A small wooden robot stands on a table on two legs. This part joins the legs and should look like a pair of feet.

Datum: midway between the legs, at the middle of the body's depth; x sideways, y to the rear.

- Legs: 2.5 mm thick, centred on x = ±27.75, reaching from y = -2.3 to 21.7. Each ends in a tab 9 wide and 2.5 long at y = 13.7, and has a pilot for a 2.3 mm screw at y = 5.5.
- Four bought adhesive pads, 10 mm across and 3 high, go underneath where this part allows.
- The robot weighs 199 g. A palm on its head, pressing at y = 0, adds 50 N on each leg.
- Its tray reaches out to y = -81, so the feet must reach well forward.
- Overall width of the robot: at most 120 mm.
- Dry indoor use; 30,000 a year.

The plate must spread two leg loads to four pads and look like feet. Laser-cut 2.5 mm plywood does both, since a curved outline costs no more than a straight one.

It is 94 mm wide and 87 mm long. The toes reach to y = -48.8, which leaves room for front pads at y = -36, and the rear pads fit at y = 32. The front pads then take 50 × 32 / 68 = 23.5 N a side. At the leg's front end this bends a strip about 37 mm wide: 23.5 × 33.7 / 38 = 21 MPa. Basswood breaks at about 60 MPa along its grain, so the plate holds if its face grain runs from heel to toe. The outline alone doesn't settle that, so the cutting layout must: with the grain across, only the middle one of three plies would carry, and it would break at about a third of this load.

Clefts at toe and heel and a long opening between them part the two feet. Bridges 7.3 and 7.7 mm wide keep them in one piece. Each leg gets a 9 × 2.7 mm slot for its tab and a 2.5 mm screw hole, whose screw head stays clear of the table behind the 3 mm pads.

The part in build123d (millimetres):

```python
"""Foot plate."""

from math import acos, atan2, cos, degrees, dist, radians, sin
from build123d import *

PLY = 2.5  # basswood craft plywood
SLOT_W = PLY + 0.2
LEG_TAB = 9
CLEAR = 2.5
IN_X = 26.5
WALL_X = IN_X + PLY / 2
LEG_TAB_Y = 13.7
LEG_SCREW_Y = 5.5
HEEL, HEEL_R, TOE, TOE_R, INSTEP_R = (19.6, 20), 18.3, (25.7, -27.5), 21.3, 110
HEEL_CLEFT_Y, TOE_CLEFT_Y = 16.7, -30.7
ARCH_Y, ARCH_W = (9, -18.8), (6, 9)


def polar(centre, radius, angle):
    return centre[0] + radius * cos(radians(angle)), centre[1] + radius * sin(radians(angle))


def bearing(a, b):
    """Direction from a to b."""
    return degrees(atan2(b[1] - a[1], b[0] - a[0]))


def corner(a, b, opposite):
    """Angle between the sides a and b of a triangle."""
    return degrees(acos((a * a + b * b - opposite * opposite) / (2 * a * b)))


def outline(*points):
    """A polygon; a third number rounds that corner."""
    with BuildSketch() as sketch:
        with BuildLine():
            Polyline(*[p[:2] for p in points], close=True)
        make_face()
        for x, y, radius in (p for p in points if len(p) == 3):
            fillet(sketch.vertices().sort_by_distance((x, y, 0))[0], radius)
    return sketch.sketch


instep = polar(HEEL, HEEL_R + INSTEP_R, bearing(HEEL, TOE) + corner(HEEL_R + INSTEP_R, dist(HEEL, TOE), TOE_R + INSTEP_R))
cleft = (0, TOE_CLEFT_Y)
cleft_r = dist(cleft, TOE) - TOE_R
heel_in, heel_out = polar(HEEL, HEEL_R, 180), polar(HEEL, HEEL_R, bearing(HEEL, instep))
toe_in, toe_out = polar(TOE, TOE_R, bearing(TOE, cleft)), polar(TOE, TOE_R, bearing(TOE, instep))
with BuildPart() as part:
    with BuildSketch():
        with BuildLine():
            Polyline((0, cleft[1] + cleft_r), (0, HEEL_CLEFT_Y), (heel_in[0], HEEL_CLEFT_Y), heel_in)
            ThreePointArc(heel_in, polar(HEEL, HEEL_R, 90), heel_out)
            RadiusArc(heel_out, toe_out, -INSTEP_R)
            ThreePointArc(toe_out, polar(TOE, TOE_R, -90), toe_in)
            RadiusArc(toe_in, (0, cleft[1] + cleft_r), -cleft_r)
        make_face()
        with Locations((WALL_X, LEG_TAB_Y)):
            Rectangle(SLOT_W, LEG_TAB, mode=Mode.SUBTRACT)
        with Locations((WALL_X, LEG_SCREW_Y)):
            Circle(CLEAR / 2, mode=Mode.SUBTRACT)
    extrude(amount=PLY)
    mirror(about=Plane.YZ)
    extrude(outline((ARCH_W[0] / 2, ARCH_Y[0], 2.8), (-ARCH_W[0] / 2, ARCH_Y[0], 2.8), (-ARCH_W[1] / 2, ARCH_Y[1], 2.8),
                    (ARCH_W[1] / 2, ARCH_Y[1], 2.8)), PLY, dir=(0, 0, 1), mode=Mode.SUBTRACT)

result = part.part
```
